In a robot's wrist, a short shaft on the bend axis takes the twist drive from a belt pulley to a bevel gear. Measured along that axis from the wrist's centre, the gear fills 8 to 24 mm, one 8 × 16 × 5 bearing 24 to 29, a second such bearing 52 to 57, and the pulley 57 to 66.5. Gear and pulley both have 8 mm bores with keyways for 2 × 2 × 6 keys, and each is to be clamped against its bearing by an M3 screw and washer. The torque peaks at 0.96 N m, which loads the gear's teeth with about 90 N some 16 mm from the nearer bearing's middle. The shaft runs at up to 4,200 rpm; 2,000 are needed a year.

Everything threads on from the ends, so the shaft is 8 mm at both ends with one 10 mm collar between the bearings, from 29 to 52 mm. Each end screw pulls its gear or pulley, and the bearing's inner ring behind it, against that collar.

The shaft stops 0.5 mm short of the outer face of both gear and pulley. Without that gap the washer would land on the shaft and clamp nothing.

The teeth's 90 N bends the shaft with about 1.5 N m at the inner bearing, or some 30 MPa in an 8 mm section. C45 needs no hardening for that. It is turned, then held in V-blocks for two keyseats 1.2 mm deep, at 19 and 62 mm. Both ends are tapped M3, 7 mm deep, and the shaft is oiled.

The model, in CadQuery:

```python
"""T input shaft."""

import cadquery as cq

PITCH = {3: 0.5, 4: 0.7, 5: 0.8, 6: 1, 8: 1.25, 10: 1.5, 12: 1.75, 14: 2}
TAP_DRILL = {3: 2.5, 4: 3.3, 5: 4.2, 6: 5, 8: 6.8, 10: 8.5, 12: 10.2}
HUB_BORE = 8
KEY = 2
KEY_L = 6
KEY_SEAT = 1.2
SHAFT_BEARING = (8, 16, 5)
PULLEY_L = 9.5
MITRE_FRONT = 8
MITRE_BACK = 24
PULLEY_Y = 57

EDGE = 0.3
SCREW, SCREW_DEPTH = 3, 7

OUTER_BEARING_Y = PULLEY_Y - SHAFT_BEARING[2]
PULLEY_KEY = PULLEY_Y + 5
MITRE_KEY = MITRE_BACK - 5


def turned(d, start, end):
    """A round length of the shaft, with lead-ins on its outer corners."""
    return (
        cq.Workplane("XY", origin=(0, 0, start))
        .circle(d / 2)
        .extrude(end - start)
        .faces("<Z or >Z")
        .edges()
        .chamfer(EDGE)
    )


shaft = turned(HUB_BORE, MITRE_FRONT + 0.5, PULLEY_Y + PULLEY_L - 0.5).union(
    turned(10, MITRE_BACK + 5, OUTER_BEARING_Y)
)

keyseats = (
    cq.Workplane("XZ", origin=(0, HUB_BORE / 2 - KEY_SEAT, 0))
    .pushPoints([(0, MITRE_KEY), (0, PULLEY_KEY)])
    .slot2D(KEY_L, KEY, 90)
    .extrude(-KEY_SEAT)
)
shaft = shaft.cut(keyseats)

# the ends that take a screw: the thread, and the drill that goes deeper before the tap
pilot_depth = SCREW_DEPTH + 2.5 * PITCH[SCREW]
for end in (">Z", "<Z"):
    shaft = (
        shaft.faces(end)
        .workplane(origin=(0, 0, 0))
        .cboreHole(TAP_DRILL[SCREW], SCREW, SCREW_DEPTH, pilot_depth)
    )

result = shaft
```
